An open bench trough from which pipettes draw one liquid. Heights are from the bench, lengths from mid-length.

- Holds 50 ml with 5 mm of freeboard; at most 1 ml remains at 1 mm depth.
- Takes 12 tips at 9 mm pitch, the outer ones at ±49.5 mm, with 5 mm free beyond each.
- Tips press the bottom with 10 N; it must stay off the bench.
- 10 N down anywhere on the rim must not tip it.
- Fingers grip the long sides with 5 N, and at worst squeeze them with 50 N, anywhere along their length.
- Stacks on identical units without jamming, ten within 220 mm.
- Fits within 155 x 55 x 30 mm and weighs at most 18 g.
- Withstands 121 °C steam, 70% ethanol and dilute bleach.
- The liquid-contact surface carries no tooling marks.
- 500,000 a year, at low cost.

Steam, bleach and low cost point to medical polypropylene; the volume pays for a straight-pull injection mould.

Steep sides hold the volume. Below a 31 mm wide crease, two panels fall to a level valley about 122 mm long, leaving about 0.4 ml at 1 mm depth.

The 0.8 mm wall folds over a 2.4 mm rim into a skirt flaring 5°. The base is 48 mm wide under a 43 mm rim, so pressing the rim cannot tip it.

Eleven ribs a side brace the skirt against the trough. Their feet, 6.5 mm up, reach the floor panels and also land on the rim below: ten stack 192 mm high, with 1.1 mm of play a side. A 50 N squeeze brings a rib's root near yield; between ribs 55 mm apart, three a side, it would press the skirt onto the trough, through the whole 4.6 mm gap at mid-height. So the ribs stand at 11 mm pitch, where a 15 mm fingertip always bears on one; the eight more a side add about 0.7 g, for about 16 g in all.

The gate pad sits under the valley, 1.7 mm above the bench, so the sprue is drilled off away from the liquid.

The part in build123d (millimetres):

```python
"""Reservoir."""

from math import radians, tan
from build123d import *

WALL = 0.8  # also through the fold of the rim
FLOOR = 1.0  # leads the melt from the gate to the ends
ROOT_R = 0.3  # inside the fold and along the ribs
RIM_L, RIM_W, HEIGHT = 135, 43, 25
RIM = 2.4  # its width: two walls and a gap of about 1 for the mould's core
SKIRT_DRAFT, CORNER_R = 5, 4
BAND_H, BAND_STEP, BAND_R = 7.5, 0.3, 0.15
LEAD_IN = 1.5  # inside, the step is a ramp this high, on which the rim of the reservoir below can't perch
DEPTH = 22  # to the point of the V
CREASE_W, CREASE_Z = 31, 8.5  # where the side walls meet the floor panels
END_DRAFT, BLEND_R = 6, 2
OVERLAP = 6.5  # of two stacked reservoirs
RIB_PITCH, RIB_T, RIB_DRAFT = 11, 0.6, 0.5  # a 15 mm fingertip always bears on a rib; thickness at the foot
PAD_D, PAD_Z, PAD_DRAFT = 3, 1.7, 10
TRIM_D, TRIM_POINT = 2, 118
MOUTH_L, MOUTH_W = RIM_L - 2 * RIM, RIM_W - 2 * RIM
VALLEY_Z, RIB_H = HEIGHT - DEPTH, HEIGHT - OVERLAP
FLARE = HEIGHT * tan(radians(SKIRT_DRAFT))
BASE_W = RIM_W + 2 * (FLARE + BAND_STEP)
HANGING = dict(rotation=180, align=(Align.CENTER, Align.MIN))  # a trapezoid with its long side up
UP = (Align.CENTER, Align.CENTER, Align.MIN)


def skirt_body(grow, top):
    """The flared block from the bench up to top, grow outside the skirt's face."""
    with BuildPart() as body:
        with BuildSketch():
            Rectangle(RIM_L + 2 * (FLARE + grow), RIM_W + 2 * (FLARE + grow))
        extrude(amount=top, taper=SKIRT_DRAFT)
        fillet(body.edges().group_by(Axis.Z)[1], CORNER_R + grow)
    return body.part


def trough_room():
    """What the liquid can fill, up to the brim."""
    with BuildPart() as room:
        with BuildSketch(Plane.YZ):
            Polygon((0, VALLEY_Z), (CREASE_W / 2, CREASE_Z), (MOUTH_W / 2, HEIGHT), (0, HEIGHT), align=None)
            mirror(about=Plane.YZ)
        extrude(amount=RIM_L / 2, both=True)
        with BuildSketch(Plane.XZ), Locations((0, HEIGHT)):
            Trapezoid(MOUTH_L, HEIGHT, 90 - END_DRAFT, **HANGING)
        extrude(amount=RIM_W / 2, both=True, mode=Mode.INTERSECT)
        fillet(room.edges().filter_by_position(Axis.Z, 0, HEIGHT - RIM), BLEND_R)
    return room.part


def rib_plates():
    """Eleven drafted plates across the width."""
    with BuildPart() as plates:
        with BuildSketch(Plane.XZ), Locations((0, HEIGHT)), GridLocations(RIB_PITCH, 0, 11, 1):
            Trapezoid(RIB_T + 2 * RIB_H * tan(radians(RIB_DRAFT)), RIB_H, 90 - RIB_DRAFT, **HANGING)
        extrude(amount=BASE_W / 2, both=True)
    return plates.part


def underside_room():
    """The hollow between skirt and trough, from the bench up into the rim."""
    with BuildPart() as room:
        add(skirt_body(BAND_STEP - WALL, BAND_H))
        top = room.faces().sort_by(Axis.Z)[-1]
        chamfer(top.edges(), BAND_STEP, LEAD_IN, reference=top)
        add(skirt_body(-WALL, HEIGHT - WALL))
        with Locations((0, 0, WALL - FLOOR)):
            add(offset(trough_room(), WALL, mode=Mode.PRIVATE), mode=Mode.SUBTRACT)
        add(rib_plates(), mode=Mode.SUBTRACT)
        roots = room.edges(Select.NEW).filter_by(lambda edge: edge.bounding_box().size.Z > 0.01)
        fillet(roots + room.edges().group_by(Axis.Z)[-1], ROOT_R)
        # Gate pad
        with BuildSketch(Plane.XY.offset(PAD_Z)):
            Circle(PAD_D / 2)
        extrude(amount=VALLEY_Z - PAD_Z, taper=-PAD_DRAFT, mode=Mode.SUBTRACT)
    return room.part


trimmed = True

with BuildPart() as reservoir:
    add(skirt_body(BAND_STEP, BAND_H))
    add(skirt_body(0, HEIGHT))
    fillet(reservoir.faces().filter_by(Plane.XY).sort_by(Axis.Z)[1].edges(), BAND_R)
    add(trough_room(), mode=Mode.SUBTRACT)
    fillet(reservoir.faces().sort_by(Axis.Z)[-1].edges(), ROOT_R + WALL)
    add(underside_room(), mode=Mode.SUBTRACT)
    if trimmed:
        with Locations((0, 0, PAD_Z)):
            Cone(TRIM_D / 2, 0, TRIM_D / 2 / tan(radians(TRIM_POINT / 2)), align=UP, mode=Mode.SUBTRACT)

result = reservoir.part
```
